- Carries the operating buttons at the back of a robot's neck, and the top screw of the rear cover.
- Datum: the underside of a 6 mm plate above. Heights run down from it; x is from the middle.
- The upright face for the buttons lies 22 mm behind two M6 screws that come down through the plate at x ±12.
- Emergency stop, 22 mm thread: 118 mm down.
- Two 16 mm buttons: 75 mm down, x ±13. A 16 mm key switch: 158 mm down. Their nuts measure up to 21 mm across.
- Cover screw, M6: 49 mm down.
- A plastic lug hangs under the plate on each side, from x ±26.5 outward and 16 mm deep.
- Someone may strike the stop button with 300 N.
- Indoors; 300 a year.

A fist on the stop button decides this part. It bends the bracket with 300 N × 115 mm = 34.5 N m at the top.

I make it from 6 mm steel, laser-cut and bent once: a foot of 42 mm under the plate and a leg of 174 mm. It is 52 mm wide, which leaves 4.9 mm outside the two side-by-side button holes, and 0.5 mm to the plastic lug on each side. Steel this thick bulges at the edges of a bend by half a millimetre or so, so the bulges are ground back flush with the sides.

The weakest section is the foot at its two M6 threads. There 40 mm of width remains, and the stress is 34,500 / 240 mm³ = 144 MPa against a yield of 235. At 4 mm thickness it would be about 325 MPa, and the foot would stay bent.

The 6 mm also gives the M6 threads enough depth, so no loose nuts are needed behind the foot or for the cover screw. Zinc plating keeps rust away.

The model, in FreeCAD:

```python
"""Stop bracket."""

import math

import FreeCAD as App
import Part
from FreeCAD import Vector

PLATE = 6
NECK_PLATE_Z = 843
STOP_Z, RESET_Z, RELEASE_Z, BUTTON_X, REAR_SCREW_Z = 725, 768, 685, 13, 794  # at the back of the neck
STOP_FOOT = 42
STOP_BRACKET_SCREW = (12, -22)


def both(*points):
    """Each point on the left and on the right."""
    return [(side * p[0], *p[1:]) for p in points for side in (1, -1)]


def strip(x, foot, bottom, t):
    """The section of a bent strip at x: its bend has an inner radius of t."""
    r = 2 * t
    c = math.sqrt(0.5)

    def at(y, z):
        return Vector(x, y, z)

    edges = [
        Part.LineSegment(at(-foot, 0), at(-r, 0)),
        Part.Arc(at(-r, 0), at(-r + r * c, -r + r * c), at(0, -r)),
        Part.LineSegment(at(0, -r), at(0, bottom)),
        Part.LineSegment(at(0, bottom), at(-t, bottom)),
        Part.LineSegment(at(-t, bottom), at(-t, -r)),
        Part.Arc(at(-t, -r), at(-r + t * c, -r + t * c), at(-r, -t)),
        Part.LineSegment(at(-r, -t), at(-foot, -t)),
        Part.LineSegment(at(-foot, -t), at(-foot, 0)),
    ]
    return Part.Face(Part.Wire([e.toShape() for e in edges]))


def pierce(shape, normal, d, points, depth=10):
    """Holes through the wall that lies at the points."""
    for p in points:
        base = Vector(*p) - normal * (depth / 2)
        shape = shape.cut(Part.makeCylinder(d / 2, depth, base, normal))
    return shape


UP = Vector(0, 0, 1)
BACK = Vector(0, 1, 0)

section = strip(-2 * BUTTON_X, STOP_FOOT, RELEASE_Z - 16 - NECK_PLATE_Z, PLATE)
bracket = section.extrude(Vector(4 * BUTTON_X, 0, 0))
bracket = pierce(bracket, UP, 6, both((*STOP_BRACKET_SCREW, 0)), 3 * PLATE)
bracket = pierce(bracket, BACK, 22.3, [(0, 0, STOP_Z - NECK_PLATE_Z)], 3 * PLATE)
bracket = pierce(bracket, BACK, 16.2, [*both((BUTTON_X, 0, RESET_Z - NECK_PLATE_Z)), (0, 0, RELEASE_Z - NECK_PLATE_Z)], 3 * PLATE)
bracket = pierce(bracket, BACK, 6, [(0, 0, REAR_SCREW_Z - NECK_PLATE_Z)], 3 * PLATE)

result = bracket
Part.show(result)
```
